A bundle of leads, 9 mm across, runs up the middle of a hollow reducer whose input shaft turns at 750 rpm. Sixty times a year we need the fixed part that keeps the two apart.

It stands on a housing floor 6 mm thick, with a 16 mm hole on the axis. On a 28 mm circle, four M4 screws come up at 45 degrees to the x axis, and two 4 mm dowels stand 6 mm proud on the y axis. From the floor's top, the input shaft, with a 21 mm bore, runs from 7 to 64 mm. Above it, from 66.5 mm, turns a ring with a 22 mm bore. The leads twist by up to 268 degrees each way and push sideways with 10 N at most. A nylon bush, 13 mm outside, protects them at each end.

The fast shaft would soon wear through the leads, so a fixed tube has to line it from end to end. I turn it from 6061 bar in one piece with its foot, which keeps the tube square to the floor. That matters because the gap to the shaft is small.

The tube is 20 mm outside, 0.5 mm clear of the shaft all round, and 13 mm inside, so the bushes press straight into it. It ends 69 mm above the floor, past the shaft's upper end. Ten newtons at the tip bend it by less than 0.01 mm.

The foot is 36 mm across and 6 mm thick, which stays 1 mm below the turning parts. A 5 mm spigot centres it in the floor's hole, and the four M4 screws go into threads in the foot. The dowels stand in radial slots with 0.3 mm of travel each way, so small errors in their distance can't force the tube off centre.

The part in build123d (millimetres):

```python
"""Cable guide. Keeps the leads off the turn reducer's fast hollow input shaft."""

import math
from typing import NamedTuple
from build123d import *

LEAD_IN = 0.5
PILOT_PLAY = 0.04
DOWEL_TRAVEL = 0.3  # each way, along a dowel's slot
PITCH = {3: 0.5, 4: 0.7, 5: 0.8, 6: 1, 8: 1.25}
CLEARANCE = {3: 3.4, 4: 4.5, 5: 5.5, 6: 6.6, 8: 9}
COUNTERBORE = {3: 6.5, 4: 8, 5: 10, 6: 11}
SUNK_HEAD = 2.24  # ISO 10642 head, in diameters
REDUCER_T = 20
OUTPUT_H = 20
HOUSING_H = 35
HOUSING_FLOOR = 6
HOUSING_PILOT = 16
HOUSING_Z = -REDUCER_T - HOUSING_H
FOOT_D, FOOT_T, FOOT_SPIGOT, FOOT_CIRCLE, SHAFT_D = 36, 6, 5, 28, 20
FOOT_Z = HOUSING_Z + HOUSING_FLOOR


class Holes(NamedTuple):
    """Like holes. Each place is a mouth, with its z pointing out of the metal."""
    kind: str
    size: float
    depth: float
    places: list
    through: bool = True
    sunk: float = 0

    @property
    def seats(self):
        """Where the screws' heads bear."""
        return [place * Pos(0, 0, -self.sunk) for place in self.places]


def tapped(size, depth, places, through=False):
    return Holes("tap", size, depth, places, through)


def slotted(d, depth, places, through=False):
    """Slots for dowels, along each place's x. They clock a piece that a pilot or another dowel locates."""
    return Holes("slot", d + PILOT_PLAY, depth, places, through)


def polar(r, angle):
    return r * math.cos(math.radians(angle)), r * math.sin(math.radians(angle))


def ring_of(d, count, start=0, step=None):
    return [polar(d / 2, start + k * (step or 360 / count)) for k in range(count)]


def beneath(points, z=0):
    return [Pos(x, y, z) * Rot(180, 0, 0) for x, y in points]


def radial(places):
    """The places, each turned so that its x points away from the axis."""
    return [Pos(p.position) * Rot(0, 0, math.degrees(math.atan2(p.position.Y, p.position.X))) * Rot(*p.orientation) for p in places]


def slot_mouths(holes):
    return [slot((-DOWEL_TRAVEL, 0), (DOWEL_TRAVEL, 0), holes.size).moved(place) for place in holes.places]


FROM_MOUTH = (Align.CENTER, Align.CENTER, Align.MAX)


def drill(*sets):
    """Cuts sets of holes in the part that is being built."""
    for holes in sets:
        size, screw_passes = holes.size, holes.kind in ("counterbore", "countersink")
        if holes.kind == "slot":
            for mouth in slot_mouths(holes):
                extrude(mouth, -holes.depth, mode=Mode.SUBTRACT)
            continue
        with Locations(*holes.places):
            Cylinder((CLEARANCE[size] if screw_passes else size) / 2, holes.depth, align=FROM_MOUTH, mode=Mode.SUBTRACT)
            if holes.kind == "counterbore":
                Cylinder(COUNTERBORE[size] / 2, holes.sunk, align=FROM_MOUTH, mode=Mode.SUBTRACT)
            elif holes.kind == "countersink":
                Cone(size / 2, SUNK_HEAD * size / 2, (SUNK_HEAD - 1) * size / 2, align=FROM_MOUTH, mode=Mode.SUBTRACT)
            elif holes.kind == "tap" and not holes.through:
                Cylinder((size - PITCH[size]) / 2, holes.depth + 3 * PITCH[size], align=FROM_MOUTH, mode=Mode.SUBTRACT)
            elif holes.kind == "ream" and not holes.through:
                Cylinder(round(size - 0.2, 1) / 2, holes.depth + 1, align=FROM_MOUTH, mode=Mode.SUBTRACT)


def section(bottom, outside, inside=((0, None),), lead_in=LEAD_IN, rim=None):
    """Half section (r, z) of a turned piece. Both lists go up in steps of (diameter, z of the step's top; None for the piece's top).
    Every edge gets a lead-in, except those of a thread relief; rim: a larger one on the top's outer edge."""
    top = outside[-1][1]

    def chain(steps):
        tops = [top if z is None else z for _, z in steps]
        return [(d / 2, z) for (d, _), low, high in zip(steps, [bottom, *tops], tops) for z in (low, high)]

    reliefs = {z for a, b, c in zip(outside, outside[1:], outside[2:]) if a[0] > b[0] < c[0] and b[1] - a[1] < 4 for z in (a[1], b[1])}
    outer = chain(outside)
    points, result = outer + chain(inside)[::-1], []
    for k, here in enumerate(points):
        back, on = Vector(points[k - 1]) - Vector(here), Vector(points[(k + 1) % len(points)]) - Vector(here)
        if here[0] and on.cross(back).Z > 0 and not (k < len(outer) and here[1] in reliefs):
            size = min(rim if rim and k == len(outer) - 1 else lead_in, 0.6 * back.length, 0.6 * on.length)
            result += [tuple(Vector(here) + way.normalized() * size)[:2] for way in (back, on)]
        else:
            result.append(here)
    return result


def lathe_sketch(points):
    with BuildSketch(Plane.XZ) as sketch:
        Polygon(*points, align=None)
    return sketch.sketch


def slot(start, end, width):
    with BuildSketch() as sketch:
        SlotCenterPoint(((start[0] + end[0]) / 2, (start[1] + end[1]) / 2), end, width)
    return sketch.sketch


FOOT_BOLTS, FOOT_DOWELS = ring_of(FOOT_CIRCLE, 4, 45), ring_of(FOOT_CIRCLE, 2, 90)
FOOT_HOLES = {"housing": tapped(4, FOOT_T, beneath(FOOT_BOLTS), through=True), "dowels": slotted(4, FOOT_T, radial(beneath(FOOT_DOWELS)), through=True)}
FOOT_STEPS = [(HOUSING_PILOT - PILOT_PLAY, 0), (FOOT_D, FOOT_T)]
GUIDE_BORE = 13
CABLE_GUIDE = section(-FOOT_SPIGOT, [*FOOT_STEPS, (SHAFT_D, OUTPUT_H - FOOT_Z)], [(GUIDE_BORE, None)])

with BuildPart() as guide:
    revolve(lathe_sketch(CABLE_GUIDE), Axis.Z)
    drill(*FOOT_HOLES.values())

result = guide.part
```
